We need the clamping screw for a bar clamp, 20,000 a year. It presses a swivelling pad on the work with 7.5 kN and is turned by a loose cross bar.

Datum: the front face of the boss it runs in. The boss is 25 mm long, chrome-plated and tapped Tr18x4, with a 14.2 mm core and a 90 degree countersink of 18.5 mm in its back, which must stop the screw's forward travel. Its front has a round recess for the back of the pad, 9 mm deep, 20 mm wide at the face and 15 mm at the floor; the thread starts behind it. The screw goes in from the back, pad end first.

The pad has a spherical socket of 12.2 mm, closed behind the ball to an opening of 10.6 mm, 3 mm from the socket's centre. It must tilt 15 degrees each way. The socket's centre moves from 7.5 mm behind the datum to at least 55 mm in front.

The cross bar is 9 mm thick with 12 mm ends. It slides through and applies up to 25 N m. It must clear the boss at full travel.

The screw is turned from C45 bar in one set-up, cross-drilled, tempered and blackened. Its 12 mm ball passes the boss's 14.2 mm core, so it can go in from the back.

The neck behind the ball is 8 mm thick. It carries 7,500 / 50 = 150 MPa and leaves the pad 17 degrees of tilt. The ball's tip is flat, with a centre hole that supports the bar in the lathe and later holds grease.

The thread ends in a 3 mm relief groove, where the tool runs out. Behind it a 45 degree shoulder leads up to the plain 16 mm head and stops in the countersink when the ball is 64 mm in front of the boss.

The 9.3 mm cross hole lies 101 mm from the ball's centre. At full travel the bar's axis is then 12 mm behind the boss, so its 12 mm ends turn clear.

The model, in FreeCAD:

```python
"""Screw. Origin: the middle of the ball; the head lies toward +Z."""

from math import asin, cos, radians, sin, sqrt, tan
import FreeCAD as App
import Part
from FreeCAD import Vector

OVERCUT = 0.2
THREAD_D = 18
PITCH = 4
FLANK = 15
TIP_PLAY = 0.25
BREAK = 0.35  # both edges of the crest are broken
ROOT_D = THREAD_D - PITCH - 2 * TIP_PLAY
ROOT_W = 1.5  # with room for the boss's plating
BREAK_W = ROOT_W + (THREAD_D - ROOT_D - 2 * BREAK) * tan(radians(FLANK))  # the groove's width where the breaks start
BALL_D = 12
TIP_D = 6  # the ball's tip is flat, and its centre hole holds grease
TIP = -sqrt(BALL_D**2 - TIP_D**2) / 2
CENTRE_D = 3
CENTRE_DEPTH = CENTRE_D / 2 / tan(radians(30))
NECK_D = 8
NECK_R = 1.5
THREAD_END = 83.5
RELIEF = 3  # the thread runs out into a ring groove
GROOVE_END = THREAD_END + RELIEF / 2
HEAD_D = 16
HEAD_FROM = THREAD_END + RELIEF + (HEAD_D - ROOT_D) / 2  # behind a shoulder of 45 degrees
HEAD_CHAMFER = 0.8
SCREW_END = 116.5
CROSS_AT = 101
CROSS_HOLE = 9.3


def groove_turns(turns):
    """The thread's groove about Z; it starts on +X at z = 0."""
    side = [
        (ROOT_D / 2 - OVERCUT, ROOT_W / 2 - OVERCUT * tan(radians(FLANK))),
        (THREAD_D / 2 - BREAK, BREAK_W / 2),
        (THREAD_D / 2 + OVERCUT, BREAK_W / 2 + BREAK + OVERCUT),
    ]
    outline = side + [(r, -z) for r, z in side[::-1]]
    profile = Part.makePolygon([Vector(r, 0, z) for r, z in outline + outline[:1]])
    helix = Part.Wire(Part.makeLongHelix(PITCH, turns * PITCH, ROOT_D / 2, 0).Edges)
    core = Part.makeCylinder(ROOT_D / 2, (turns + 2) * PITCH, Vector(0, 0, -PITCH))
    core = core.rotated(Vector(0, 0, 0), Vector(0, 0, 1), 180)  # its seam clears the joints between turns
    return helix.makePipeShell([profile], True, True).cut(core)


def neck_points():
    """Radius and height: where the ball ends, the neck's waist, and both ends of the thread's lead-in."""
    ball = BALL_D / 2
    angle = asin((NECK_D / 2 + NECK_R) / (ball + NECK_R))
    waist = (NECK_D / 2, (ball + NECK_R) * cos(angle))
    lead = (waist[0] + NECK_R * (1 - sqrt(0.5)), waist[1] + NECK_R * sqrt(0.5))
    return (ball * sin(angle), ball * cos(angle)), waist, lead, (THREAD_D / 2, lead[1] + THREAD_D / 2 - lead[0])


def arc(*points):
    """An arc through three points, each a radius and a height."""
    return Part.Arc(*[Vector(r, 0, z) for r, z in points]).toShape()


behind, waist, lead, crest = neck_points()
head, root, rim = HEAD_D / 2, ROOT_D / 2, (TIP_D / 2, TIP)
turns = int(GROOVE_END / PITCH)
groove = groove_turns(turns)
outline = [
    lead,
    crest,
    (crest[0], THREAD_END - crest[0] + root),
    (root, THREAD_END),
    (root, THREAD_END + RELIEF),
    (head, HEAD_FROM),
    (head, SCREW_END - HEAD_CHAMFER),
    (head - HEAD_CHAMFER, SCREW_END),
    (0, SCREW_END),
    (0, TIP + CENTRE_DEPTH),
    (CENTRE_D / 2, TIP),
    rim,
]
lines = Part.makePolygon([Vector(r, 0, z) for r, z in outline]).Edges
profile = Part.Wire([arc(rim, (BALL_D / 2, 0), behind), arc(behind, waist, lead)] + lines)
screw = Part.Face(profile).revolve(Vector(0, 0, 0), Vector(0, 0, 1), 360)
screw = screw.rotated(Vector(0, 0, 0), Vector(0, 0, 1), 180)  # its seam clears the joints between turns
screw = screw.cut(groove.translated(Vector(0, 0, GROOVE_END - turns * PITCH)))
cross_hole = Part.makeCylinder(CROSS_HOLE / 2, 2 * HEAD_D, Vector(-HEAD_D, 0, CROSS_AT), Vector(1, 0, 0))

result = screw.cut(cross_hole)
Part.show(result)
```
